One end of a skate's battery box needs a wall that holds the fan and sockets and lets air through but not fingers or coarse chips. From the box's rear face and floor underside, the fan (60 mm, screws on a 50 mm square) is centred at 77 and 75 mm, a 44 x 20 mm connector at 71 and 15.5 with M3 screws 40 mm apart and 15 mm higher, a 28 x 20 mm charging socket at 146 and 23 with screws 42 mm apart, and a 6 mm aerial stud at 66 and 38. The wall fits inside 1.9 mm sheet: a box 271 mm deep whose floor steps up 31 mm from 197 mm forwards and whose front wall ends at 58 mm, under a lid at 124.5 mm that slopes down at 45 degrees over its front 46 mm; build rate 400 a year.

Every feature lies in one plane, so the wall is a flat piece of DC01, 1.9 mm thick, laser-cut in one go and welded into the box.

Its outline follows the floor and its step with 0.1 mm to spare, and small cut corners clear the bends of the floor sheet. The upper edge lies at 124.5 mm, where the lid rests on it. In front it stands about 1.5 mm back from the lid, which then touches only on top.

The grille is three rings of slots, 3 mm wide, in front of the fan. Fingers can't enter. The slots measure about 1,100 mm², but the fan's frame, which is open to 57 mm, and its four struts cover about 335 mm² of that, so about 765 mm² stays open. Six webs of 2.5 mm hold the rings together.

Socket openings are 0.6 mm larger than the bodies, and screw holes are 3.4 mm for M3. The low connector leaves a 3 mm strip of sheet beneath it, which the weld to the floor supports.

The model, in FreeCAD:

```python
"""Fan end wall."""

import math
import FreeCAD as App
import Part
from FreeCAD import Vector

WELD_GAP = 0.1
SHEET = 1.9
CLEAR = {3: 3.4, 4: 4.5, 5: 5.5, 8: 9, 10: 11, 12: 13.5}  # clearance holes to ISO 273
BOX_D, BOX_H, BOX_BEVEL = 271, 126, 46
BEND_R = 2
STEP_Y = -197
SHELF_Z = 31
FRONT_H = 58
LID_T = 1.52
LID_SEAM = 1
FAN_Y = -77
FAN_Z = 75
FAN_PITCH = 50
GRILLE_RADII, GRILLE_SLOT, GRILLE_WEB, GRILLE_WEBS = (16.5, 22.5, 28.5), 3, 2.5, 6
DRIVE_PLUG_Y, DRIVE_PLUG_Z, DRIVE_PLUG_SIZE, DRIVE_PLUG_SCREW = -71, 15.5, (44, 20), (20, 15)
CHARGE_Y, CHARGE_Z, CHARGE_CUT, CHARGE_SCREW = -146, 23, (28, 20), 21
AERIAL_Y, AERIAL_Z, AERIAL_HOLE = -66, 38, 6.5


def grid(pitch, at=(0, 0)):
    return [(at[0] + i * pitch[0] / 2, at[1] + j * pitch[1] / 2) for i in (-1, 1) for j in (-1, 1)]


def pair(pitch, at=(0, 0)):
    return [(at[0] + i * pitch / 2, at[1]) for i in (-1, 1)]


FAN_SCREWS = grid((FAN_PITCH, FAN_PITCH), (FAN_Y, FAN_Z))
SOCKET_SCREWS = pair(2 * DRIVE_PLUG_SCREW[0], (DRIVE_PLUG_Y, DRIVE_PLUG_Z + DRIVE_PLUG_SCREW[1])) + pair(2 * CHARGE_SCREW, (CHARGE_Y, CHARGE_Z))


def arc_slot(centre, r, start, end, width):
    """A round-ended slot along an arc, from start to end in degrees."""
    a, b = math.radians(start), math.radians(end)
    inner, outer = r - width / 2, r + width / 2

    def at(radius, angle, along=0):
        c, s = math.cos(angle), math.sin(angle)
        return centre + Vector(radius * c - along * s, radius * s + along * c, 0)

    mid = (a + b) / 2
    arcs = [
        Part.Arc(at(outer, a), at(outer, mid), at(outer, b)),
        Part.Arc(at(outer, b), at(r, b, width / 2), at(inner, b)),
        Part.Arc(at(inner, b), at(inner, mid), at(inner, a)),
        Part.Arc(at(inner, a), at(r, a, -width / 2), at(outer, a)),
    ]
    return Part.Face(Part.Wire([arc.toShape() for arc in arcs]))


def box_end_outline():
    """An end wall with its grille. The origin lies on the box's rear face and the underside of its floor; x runs rearwards, so the wall lies at negative x, y runs up, and z into the box."""
    inset, relief = SHEET + WELD_GAP, BEND_R
    top, front, step, shelf = BOX_H - LID_T, inset - BOX_D, STEP_Y + inset, SHELF_Z + inset
    behind = front + LID_SEAM  # the lid rests on the top edge only
    points = [(-inset - relief, inset), (-inset, inset + relief), (-inset, top), (behind + BOX_BEVEL, top), (behind, top - BOX_BEVEL), (behind, FRONT_H),
              (front, FRONT_H - LID_SEAM), (front, shelf), (step, shelf), (step, inset + relief), (step + relief, inset)]
    outline = Part.Face(Part.makePolygon([Vector(x, y, 0) for x, y in points + points[:1]]))
    slots = []
    for r in GRILLE_RADII:
        step = 360 / GRILLE_WEBS
        span = step - math.degrees((GRILLE_WEB + GRILLE_SLOT) / r)
        for k in range(1, GRILLE_WEBS + 1):
            slots.append(arc_slot(Vector(FAN_Y, FAN_Z, 0), r, k * step - span / 2, k * step + span / 2, GRILLE_SLOT))
    return outline.cut(slots)


def cutout(size, at):
    width, height = size[0] + 0.6, size[1] + 0.6
    return Part.makeBox(width, height, SHEET, Vector(at[0] - width / 2, at[1] - height / 2, 0))


wall = box_end_outline().extrude(Vector(0, 0, SHEET))

holes = [Part.makeCylinder(CLEAR[3] / 2, SHEET, Vector(x, y, 0)) for x, y in FAN_SCREWS + SOCKET_SCREWS]
holes.append(cutout(DRIVE_PLUG_SIZE, (DRIVE_PLUG_Y, DRIVE_PLUG_Z)))
charge = cutout(CHARGE_CUT, (CHARGE_Y, CHARGE_Z))
holes.append(charge.makeFillet(2, [e for e in charge.Edges if e.BoundBox.ZLength > SHEET / 2]))
holes.append(Part.makeCylinder(AERIAL_HOLE / 2, SHEET, Vector(AERIAL_Y, AERIAL_Z, 0)))

result = wall.cut(holes)
Part.show(result)
```
